The base carries a chip-programming socket on its board. Sizes in mm: z from the board's top, x and y from the middle.

- Board: solder joints 0.9 high at y ±3.81.
- Contacts: up to 14 a side at 1.27 pitch, 0.3 thick, lying at z 2.5 from y 2.9 to 11.65, then down to z 1.6 at y 12.25. Shanks 0.8 wide, 1.0 over barbs, pass down at y 7.62 and 10.16 alternately.
- Seat: rests at z 5.1; pegs at x ±7.6, 3 long, core 1.9, 2.2 over crush ribs.
- Frame: drops 3 onto the corners at z 5.1 with 100 N. Ribs at x 10.1 to 11.9, y 5.55 to 7.75 need guiding. Legs 6.4 wide, outside x 12.55, hook in to 12.1 and catch at z 3.8.
- Springs: 3.0 across, at x ±11.1, y ±10.3, standing at z 2.1.

Up to 105 °C, soldered from below, 20,000 a year.

Many narrow slots and a soldering step call for injection-moulded PPS with 40% glass. It bears the heat.

The deck runs from z 1.6 to 5.1, so it clears the solder joints by 0.7 mm. Four corner feet carry it, their inner edges at y 4.65, outside the joints. The contact slots are 0.45 mm wide for 0.3 mm strip and open upward along the mould's pull. The floor stops at y 11.5, where the contacts turn down. Below each slot, a 0.4 x 0.8 mm hole lets the barbs bite by 0.2 mm.

Beyond the guide ways, the corners stay solid apart from the 3.2 mm spring pockets. That leaves about 12.5 mm² under each frame corner, so 100 N gives 2 MPa. The guide ways bear on their inboard walls with 0.08 mm of play. The ledges for the hooks are open from below, so they need no slide. The peg holes are 2.0 mm, which crushes the ribs by 0.2 mm across.

The model, in CadQuery:

```python
"""Base."""

import math

import cadquery as cq

PITCH = 1.27
PLACES = 14
DRAFT = 0.5
LENGTH, WIDTH, CORNER, WINDOW_X = 26.8, 25, 1, 8.9
BASE_Z, BASE_TOP, RIB_Y, NOSE_W, SLOT_W = 1.6, 5.1, 12.2, 0.6, 0.45
FOOT_Y = 4.65  # the feet clear the headers' solder joints
FLOOR_Z, SLOT_Y, FLOOR_Y = 2.5, 2.8, 11.5  # floor of the contact slots
CATCH_X, CATCH_Z = 12.45, 3.8  # ledge for the frame's hooks
PEG_D = 2
PEG_X = 7.6
PEG_RECESS = 1
CHANNEL_W = 3
WELL_L = 9.8
LEG_W = 6.4
LEG_R = 0.6
GUIDE_X = 10.1
GUIDE_BACK = 11.9
GUIDE_Y = 5.55
GUIDE_W = 2.2
GUIDE_PLAY = 0.08
SPRING_X = 11.1
SPRING_Y = 10.3
POCKET_D = 3.2
SPRING_Z = 2.1
CONTACT_T = 0.3
TAIL_ROWS = (7.62, 10.16)
SHANK_W = 0.8
SIDES = (-1, 1)
STEPS = [k - (PLACES - 1) / 2 for k in range(PLACES)]
TAILS = [(step * PITCH, side * TAIL_ROWS[k % 2]) for side in SIDES for k, step in enumerate(STEPS)]
SPRINGS = [(i * SPRING_X, j * SPRING_Y) for i in SIDES for j in SIDES]


def plan(z):
    """Outline of base and frame; the bevelled corner marks pin 1."""
    x, y = LENGTH / 2, WIDTH / 2
    return (
        cq.Workplane("XY", origin=(0, 0, z))
        .moveTo(-x + CORNER, -y)
        .lineTo(x - CORNER, -y)
        .tangentArcPoint((CORNER, CORNER))
        .lineTo(x, y - CORNER)
        .tangentArcPoint((-CORNER, CORNER))
        .lineTo(-x + CORNER, y)
        .tangentArcPoint((-CORNER, -CORNER))
        .lineTo(-x, -y + CORNER)
        .close()
    )


def flared(width, length, depth):
    """Rectangular cutter that widens upwards by the draft."""
    grow = 2 * depth * math.tan(math.radians(DRAFT))
    return (
        cq.Workplane("XY")
        .rect(width, length)
        .workplane(offset=depth)
        .rect(width + grow, length + grow)
        .loft(ruled=True)
    )


height = BASE_TOP - BASE_Z

# the ribs' narrower ends
noses = (
    cq.Workplane("XY", origin=(0, 0, BASE_Z))
    .rarray(PITCH, 1, PLACES - 1, 1)
    .rect(NOSE_W, 2 * RIB_Y)
    .extrude(height, taper=DRAFT)
    .edges("|X")
    .edges(">Z")
    .fillet(0.25)
)

# the ribs stand back between the corner blocks
window = (
    cq.Workplane("YZ")
    .polyline([(FLOOR_Y, BASE_Z), (WIDTH, BASE_Z), (WIDTH, BASE_TOP), (FLOOR_Y - 0.1, BASE_TOP)])
    .close()
    .extrude(WINDOW_X, both=True)
)
base = plan(BASE_Z).extrude(height, taper=DRAFT).cut(window).cut(window.mirror("XZ")).union(noses)

# four feet
feet = (
    plan(0)
    .extrude(BASE_Z)
    .cut(cq.Workplane("XY").box(2 * WINDOW_X, 2 * WIDTH, 3 * BASE_Z))
    .cut(cq.Workplane("XY").box(2 * LENGTH, 2 * FOOT_Y, 3 * BASE_Z))
)
base = base.union(feet)

# channels for the frame's legs; the hooks run under a ledge
channel = (
    cq.Workplane("XZ")
    .polyline([
        (CATCH_X - 0.6, BASE_Z), (LENGTH, BASE_Z), (LENGTH, BASE_TOP), (CATCH_X - LEG_R, BASE_TOP),
        (CATCH_X, BASE_TOP - 0.9), (CATCH_X, CATCH_Z), (CATCH_X - 0.6, CATCH_Z),
    ])
    .close()
    .extrude(LEG_W / 2 + 0.3, both=True)
)
base = base.cut(channel).cut(channel.mirror("YZ"))

# the guide ribs bear on the inboard walls only
way_l, way_w = GUIDE_BACK - GUIDE_X + 0.3, GUIDE_W + 0.3
way_at = (GUIDE_X - GUIDE_PLAY + way_l / 2, GUIDE_Y - GUIDE_PLAY + way_w / 2, BASE_Z)
for way in (flared(way_l, way_w, height), flared(way_l, way_w, BASE_Z).mirror("XY")):
    way = way.translate(way_at)
    base = base.cut(way).cut(way.mirror("YZ"))
    way = way.mirror("XZ")
    base = base.cut(way).cut(way.mirror("YZ"))

# contact slots
slot = flared(SLOT_W, RIB_Y - SLOT_Y, BASE_TOP - FLOOR_Z).translate((0, 0, FLOOR_Z)).val()
slots = (
    cq.Workplane("XY")
    .rarray(PITCH, SLOT_Y + RIB_Y, PLACES, 2)
    .eachpoint(lambda loc: slot.moved(loc))
)
base = base.cut(slots)

# holes that the contacts' barbs bite into
base = base.cut(cq.Workplane("XY").pushPoints(TAILS).rect(CONTACT_T + 0.1, SHANK_W).extrude(FLOOR_Z))

well = cq.Workplane("XY", origin=(0, 0, BASE_Z)).rect(WELL_L, CHANNEL_W).extrude(height, taper=DRAFT)
springs = (
    cq.Workplane("XY", origin=(0, 0, SPRING_Z))
    .pushPoints(SPRINGS)
    .circle(POCKET_D / 2)
    .extrude(BASE_TOP - SPRING_Z)
)
base = base.cut(well).cut(springs)

pegs = cq.Workplane("XY", origin=(0, 0, BASE_Z)).pushPoints([(-PEG_X, 0), (PEG_X, 0)])
base = base.cut(pegs.circle(PEG_D / 2).extrude(height))
recesses = cq.Workplane("XY", origin=(0, 0, BASE_Z)).pushPoints([(-PEG_X, 0), (PEG_X, 0)])
base = base.cut(recesses.circle(PEG_D / 2 + 0.5).extrude(PEG_RECESS))

result = base
```
